This is the fixed outer ring of a robot-joint reducer, 3,000 a year. Heights run from its rear face, where a plain motor flange seals and fits over a 244 mm outside diameter. The arm seats at 19 mm, with a 208 mm bore and twelve M10 bolts on a 226 mm circle. Inside sit two ball-bearing outer rings, 195 mm across, at 0 to 17 and 45 to 62 mm, and a 201 × 9 mm lip seal at 62.5 mm. Between the bearings, forty loose pins of 7.992 × 27.8 mm stand on an 86 mm radius and must be free to turn. They push outwards and sideways as lobed discs, reaching 85 mm radius, roll past. Together they pass on about 1,078 N·m, and 5,390 N·m in an emergency stop. The pins' position decides the joint's lost motion, which is counted in microns.

Forty pins have to stand true to two bearings, so I make one ring that holds them all. It is 42CrMo4, forged and tempered, then turned from both ends.

A 28 mm band between the bearing seats carries the pin grooves and serves as the shoulder for both outer rings. Its 172.5 mm bore clears the discs by about 1.3 mm. The grooves are drilled and reamed as whole holes before they are opened, then form-ground to 8 mm from the bearing seats. That leaves each pin 0.008 mm of play. Their long edges are broken and their rear ends have a lead-in.

The bearing seats are 0.03 mm under size for a press fit, and the wall outside the front one is 6.3 mm. A 14 mm long spigot locates the arm; above it the barrel drops to 207.5 mm so the arm slips over. Two M10 jacking threads push the joint off again. A groove 1.5 mm deep in the rear face takes a 2 mm O-ring.

The model, in CadQuery:

```python
"""Housing. The ring gear: a flanged barrel with the pin grooves between two bearing seats. The gear grinder who finishes the discs form-grinds the grooves."""

import math
import cadquery as cq

MESH_DROP = 55  # plane between the two discs; every DROP is measured down from the joint's output face, 86 mm above this part's rear face, which lies on z = 0
EDGE = 0.5  # chamfer of edges
LEAD = 1  # lead-in of seats
PRESS = 0.03  # bores of pressed bearing rings are so much under their size
PINS = 40
PIN_R = 86
GROOVE_D = 8  # form-ground, true to the bearing seats
GROOVE_MOUTH, BREAK_D = GROOVE_D + 2 * EDGE, 16  # its lead-in, and the arc that breaks both its long edges to that width
BAND_W, BAND_D = 28, 172.5  # the housing's grooved band
MAIN_OD = 195
SEAL_OD, SEAL_W, SEAL_DROP = 201, 9, 14.5
FLANGE_D, FLANGE_T, FLANGE_DROP = 244, 19, 67  # h7, locates the motor flange
SPIGOT_D, SPIGOT_H, SPIGOT_ROOT = 208, 14, 0.4  # h7, locates the arm
BARREL_D, RIM_DROP = 207.5, 14
BOLTS, BOLT_D, BOLT_R, BOLT_ANGLE = 12, 11, 113, -5  # for M10 bolts
JACKS, JACK_D, JACK_ANGLE = 2, 10, 70  # M10 jacking threads
O_GROOVE_D, O_GROOVE_W, O_GROOVE_DEPTH = 204, 3, 1.5  # for the motor flange's 2 mm O-ring
RING_SEAT_D = MAIN_OD - PRESS  # N7
HOUSING_DROP = FLANGE_DROP + FLANGE_T
HOUSING_H = HOUSING_DROP - RIM_DROP
BAND_Z = HOUSING_DROP - MESH_DROP - BAND_W / 2
SEAL_SEAT_Z = HOUSING_DROP - SEAL_DROP - SEAL_W


def chamfered(corners):
    """The points (diameter, height) of a turned outline, from corners that may have a chamfer as their third number."""
    points = []
    for k, (d, z, *edge) in enumerate(corners):
        for other in (corners[k - 1], corners[(k + 1) % len(corners)]) if edge else ():
            share = edge[0] / math.hypot((other[0] - d) / 2, other[1] - z)
            points.append((d + (other[0] - d) * share, z + (other[1] - z) * share))
        if not edge:
            points.append((d, z))
    return points


def half_section(corners):
    """The outline that a turned part is revolved from."""
    return cq.Workplane("XZ").polyline([(d / 2, z) for d, z in chamfered(corners)]).close()


def is_rim(edge, d, z):
    """Whether this is a round edge of that diameter at that height."""
    return edge.geomType() == "CIRCLE" and abs(2 * edge.radius() - d) < 0.001 and abs(edge.Center().z - z) < 0.001


def facing_up(z):
    """The workplane at that height for holes drilled downwards."""
    return cq.Workplane("XY", origin=(0, 0, z))


def facing_down(z):
    """The workplane at that height for holes drilled upwards; angles on it run the other way."""
    return cq.Workplane(cq.Plane(origin=(0, 0, z), xDir=(1, 0, 0), normal=(0, 0, -1)))


BREAK_R = (math.sqrt(BAND_D**2 - GROOVE_MOUTH**2) - math.sqrt(BREAK_D**2 - GROOVE_MOUTH**2)) / 2

outside = [(FLANGE_D, 0, EDGE), (FLANGE_D, FLANGE_T, EDGE), (SPIGOT_D, FLANGE_T), (SPIGOT_D, FLANGE_T + SPIGOT_H),
           (BARREL_D, FLANGE_T + SPIGOT_H + EDGE), (BARREL_D, HOUSING_H, EDGE)]
inside = [(SEAL_OD, HOUSING_H, EDGE), (SEAL_OD, SEAL_SEAT_Z), (RING_SEAT_D, SEAL_SEAT_Z, EDGE), (RING_SEAT_D, BAND_Z + BAND_W),
          (BAND_D, BAND_Z + BAND_W), (BAND_D, BAND_Z, LEAD), (RING_SEAT_D, BAND_Z), (RING_SEAT_D, 0, LEAD)]
housing = (
    half_section(outside + inside)
    .revolve(360, (0, 0, 0), (0, 1, 0))
    .edges()
    .filter(lambda e: is_rim(e, SPIGOT_D, FLANGE_T))
    .fillet(SPIGOT_ROOT)
)
housing = (
    housing.copyWorkplane(facing_down(BAND_Z))
    .polarArray(BREAK_R, 0, 360, PINS)
    .hole(BREAK_D, BAND_W)
)
housing = (
    housing.copyWorkplane(facing_down(BAND_Z))
    .polarArray(PIN_R, 0, 360, PINS)
    .cskHole(GROOVE_D, GROOVE_MOUTH, 90, BAND_W)
)
o_groove = (
    cq.Workplane("XY")
    .circle((O_GROOVE_D + O_GROOVE_W) / 2)
    .circle((O_GROOVE_D - O_GROOVE_W) / 2)
    .extrude(O_GROOVE_DEPTH)
)
housing = housing.cut(o_groove)
for d, count, angle in ((BOLT_D, BOLTS, BOLT_ANGLE), (JACK_D, JACKS, JACK_ANGLE)):
    for face, start in ((facing_up(FLANGE_T), angle), (facing_down(0), -angle)):
        housing = (
            housing.copyWorkplane(face)
            .polarArray(BOLT_R, start, 360, count)
            .cskHole(d, d + 2 * EDGE, 90, FLANGE_T)
        )

result = housing
```
